- Joins a robot's platform to one of the hinges that carry it.
- Datum: the hinge's axis. The pin is 6.34 mm thick, and bearing rings clamp the block between them, 28.6 mm apart.
- The platform's underside is 12.7 mm above the axis. A pocket in it, 16.08 mm wide and 1.5 deep, sets the block's direction.
- Through the platform come two M5 screws, 19 mm apart along the hinge, each reaching 7.5 mm into the block, and a 3 mm dowel midway.
- The link on this hinge swings round the block, with its fork's floor 11 mm from the axis, and 19 in the middle.
- The hinge also carries moments that keep the platform level.
- Fifteen a year, indoors.

The pocket can only align the hinge if the block's sides are parallel to its bore. Both are therefore cut in one set-up on the mill, from 6061.

The block is 16 mm wide, 0.08 less than the pocket, and its lower end is a half round of R 8 about the pin. That clears the fork as it swings and leaves 4.8 mm of metal round the bore. The top stands 14.2 mm above the axis, to reach the floor of the pocket.

The height is tight for the screws. Ordinary drilled holes of that depth, with a pointed end, would break into the pin's bore. These are 10.1 mm deep with a flat bottom, which leaves 0.9 mm over the bore and still takes the 7.5 mm of screw. The dowel is pressed in between them.

Chamfers of 0.5 mm lead the block into the pocket and the fork.

CAD program (build123d, mm):

```python
"""Hinge block. Its origin is the hinge, along y."""

from build123d import *

IN = 25.4
LEAD = 0.3  # lead-in chamfer of bores and shaft ends
ENTRY = 0.5  # lead-in chamfer of what slides into a fork, slot or pocket
TIGHT = 0.02
ARM_W = 9 / 8 * IN
HINGE_BEARING = (IN / 4, IN / 2, 4.76, 8.2, 13.9, 1.14)  # FR188: bore, outside, width, inner ring, flange, its thickness
BLOCK_T, BLOCK_H, BLOCK_SCREW_SPACING = 16, IN / 2, 19
SEAT_DEPTH = 1.5
PLATFORM_T = IN / 4
PIN_D = 3
BLOCK_DOWEL_L = 10


def both(x, *rest):
    return [(-x, *rest), (x, *rest)]


def facing(origin, normal):
    return Plane(origin, z_dir=normal)


class Bore(BasePartObject):
    """A hole that goes down from its location, with a lead-in or under a counterbore (diameter, depth)."""

    def __init__(self, d, depth, lead=0, counterbore=None):
        mouth = [(d + 2 * lead, 0), (d, -lead)] if lead else [(d, 0)]
        if counterbore:
            mouth = [(counterbore[0], 0), (counterbore[0], -counterbore[1]), (d, -counterbore[1])]
        half = Face(Wire.make_polygon([(x / 2, 0, z) for x, z in [(0, 0), *mouth, (d, -depth), (0, -depth)]]))
        super().__init__(Solid.revolve(half, 360, Axis.Z), mode=Mode.SUBTRACT)


def mouth(x, width, lead):
    """The lead-in of a gap that opens at x, toward the side that the lead's sign gives."""
    with BuildSketch() as outline:
        Polygon((x, width / 2 + abs(lead)), (x - lead, width / 2), (x - lead, -width / 2), (x, -width / 2 - abs(lead)), align=None)
    return outline.sketch


BLOCK_SCREWS = [(0, y) for y, in both(BLOCK_SCREW_SPACING / 2)]
BLOCK_TOP = BLOCK_H + SEAT_DEPTH
BLOCK_HOLE_DEPTH, BLOCK_DOWEL_DEPTH = 10.1, BLOCK_DOWEL_L - PLATFORM_T + SEAT_DEPTH + 1  # the screws' holes end flat, for the hinge pin's bore lies close under them


def block_outline():
    with BuildSketch() as outline:
        Circle(BLOCK_T / 2)
        Rectangle(BLOCK_T, BLOCK_TOP, align=(Align.CENTER, Align.MIN))
        chamfer(outline.vertices().group_by(Axis.Y)[-1], ENTRY)
    return outline.sketch


with BuildPart() as block:
    extrude(Plane.XZ * block_outline(), ARM_W / 2, both=True)
    chamfer([e for face in block.faces().filter_by(Axis.Y) for e in face.edges()], ENTRY)
    with Locations(*[facing((0, y, 0), (0, y, 0)) for y, in both(ARM_W / 2)]):
        Bore(HINGE_BEARING[0], ARM_W / 2, LEAD)
    with Locations((0, 0, BLOCK_TOP)):
        Bore(PIN_D - TIGHT, BLOCK_DOWEL_DEPTH, LEAD)
        with Locations(*BLOCK_SCREWS):
            Bore(5, BLOCK_HOLE_DEPTH)

result = block.part
```
